Three vapour valves in a row must be kept evenly hot, at up to 200 °C. A heated block in two halves grips them; design the upper half. Datum is the centre of the middle valve: x right, y rear, z up.

- Valve bodies: 28 mm square, at x -70, 0 and 70, from y -10 to 14.
- From each top, at y 0, rises a 6.35 mm tube; its fitting starts at z 32. From each rear, at z 6, comes a tube with a 15.9 mm hexagon, one flat up.
- The half goes on from behind, with all tubes in place.
- Heat: two cartridges, 6.5 x 30 mm, 75 W each.
- Right end, x 100: a hanger with two M4 screws at y -2 and 14, z 11.
- Left end, x -100: a thermal cut-out with two M3 screws at y -6 and 18, z 11.
- On top: a reflector on two M3 screws at x ±52, y 6.

Build 40 a year.

Two heaters must serve three valves, so the half is milled from 6061-T6 bar, which spreads heat well. The heaters' reamed holes are at x ±35, midway between neighbouring valves.

The block is 200 mm long, 32 mm deep and reaches up to z 22. Three pockets, 28.6 mm wide, take the upper halves of the bodies and bear on their top faces. They run right through to the rear, so the hexagons pass as the block slides on. Above each pocket a 10 mm slot, open to the front, lets the rising tube in.

Four M4 screws at x ±22 and ±92 draw the halves together, one on each side of every valve. The lower face stops 0.2 mm above the centre plane. The halves therefore never meet, and the screws press on the valves, where contact carries the heat.

The ends are tapped M4 for the hanger and M3 for the cut-out, the top M3 for the reflector.

CAD program (build123d, mm):

```python
"""Upper shoe. Its origin is the brief's datum, but here x is up, y to the left and z to the front."""

from build123d import *

X, Y, Z, ORIGIN = Vector(1, 0, 0), Vector(0, 1, 0), Vector(0, 0, 1), Vector(0, 0, 0)
UP = (Align.CENTER, Align.CENTER, Align.MIN)
CUT = Mode.SUBTRACT
SIDES = (-1, 1)
PITCH = {3: 0.5, 4: 0.7, 5: 0.8, 6: 1, 8: 1.25}
CLEAR = {3: 3.4, 4: 4.5, 5: 5.5, 6: 6.6}
THREAD_DEPTH = {"liner": 6, "clip": 5.5, "base": 10, "fork": 9, "clevis": 11, "strut": 9.5, "shoe": 8, "shoe clamp": 11, "reflector": 6, "water": 6, "sensor": 7.5}
LINE_PITCH = 70
VALVE = 28
VALVE_FACE = 10
SHOE_L, SHOE_H, SHOE_BACK, SHOE_SCREW_Z, CARTRIDGE_AT = 200, 22, -22, -6, 11
SHOE_SCREWS = (-92, -22, 22, 92)
CARTRIDGE_D, SHOE_NOTCH, CUT_OUT_SCREWS = 6.5, 10, 24
REFLECTOR_SCREWS = 104
HANGER_SCREWS = 16


def place(origin, z=Z, x=None):
    """A place whose z and x axes point as given."""
    return Plane(origin, x_dir=x, z_dir=z).location


def block(xs, ys, zs, mode=Mode.ADD):
    with Locations((min(xs), min(ys), min(zs))):
        Box(*(abs(b - a) for a, b in (xs, ys, zs)), align=Align.MIN, mode=mode)


def rod(d, length, way, *starts, mode=Mode.ADD):
    with Locations(*[place(start, way) for start in starts or [ORIGIN]]):
        Cylinder(d / 2, length, align=UP, mode=mode)


def drill(d, depth, way, *starts):
    rod(d, depth, way, *starts, mode=CUT)


def core(d, pitch=None):
    """The drill for a thread."""
    return round(d - (pitch or PITCH[d]) + 0.01, 1)


def tap(d, depth, way, *starts):
    """Blind threads, their core holes two pitches deeper."""
    drill(d, depth, way, *starts)
    drill(core(d), depth + 2 * PITCH[d], way, *starts)


REFLECTOR_HOLES = [Vector(SHOE_H, side * REFLECTOR_SCREWS / 2, SHOE_SCREW_Z) for side in SIDES]


def heater_shoe(screw_d):
    """Half of the block that grips the three valve bodies, from the centre of the middle one."""
    block((0.2, SHOE_H), (-SHOE_L / 2, SHOE_L / 2), (SHOE_BACK, VALVE_FACE))
    for y in (-LINE_PITCH, 0, LINE_PITCH):
        block((0, VALVE / 2), (y - VALVE / 2 - 0.3, y + VALVE / 2 + 0.3), (SHOE_BACK, VALVE_FACE), CUT)
        block((0, SHOE_H), (y - SHOE_NOTCH / 2, y + SHOE_NOTCH / 2), (0, VALVE_FACE), CUT)
        drill(SHOE_NOTCH, SHOE_H, X, Y * y)
    drill(CARTRIDGE_D, VALVE_FACE - SHOE_BACK, Z, *[(CARTRIDGE_AT, side * LINE_PITCH / 2, SHOE_BACK) for side in SIDES])
    drill(screw_d, SHOE_H, X, *[(0, y, SHOE_SCREW_Z) for y in SHOE_SCREWS])
    tap(3, THREAD_DEPTH["reflector"], -X, *REFLECTOR_HOLES)


def shoe_end_holes(end, span):
    return [Vector(CARTRIDGE_AT, end * SHOE_L / 2, SHOE_SCREW_Z + side * span / 2) for side in SIDES]


with BuildPart() as shoe:
    heater_shoe(CLEAR[4])
    tap(4, THREAD_DEPTH["shoe"], Y, *shoe_end_holes(-1, HANGER_SCREWS))
    tap(3, THREAD_DEPTH["shoe"], -Y, *shoe_end_holes(1, CUT_OUT_SCREWS))

result = shoe.part
```
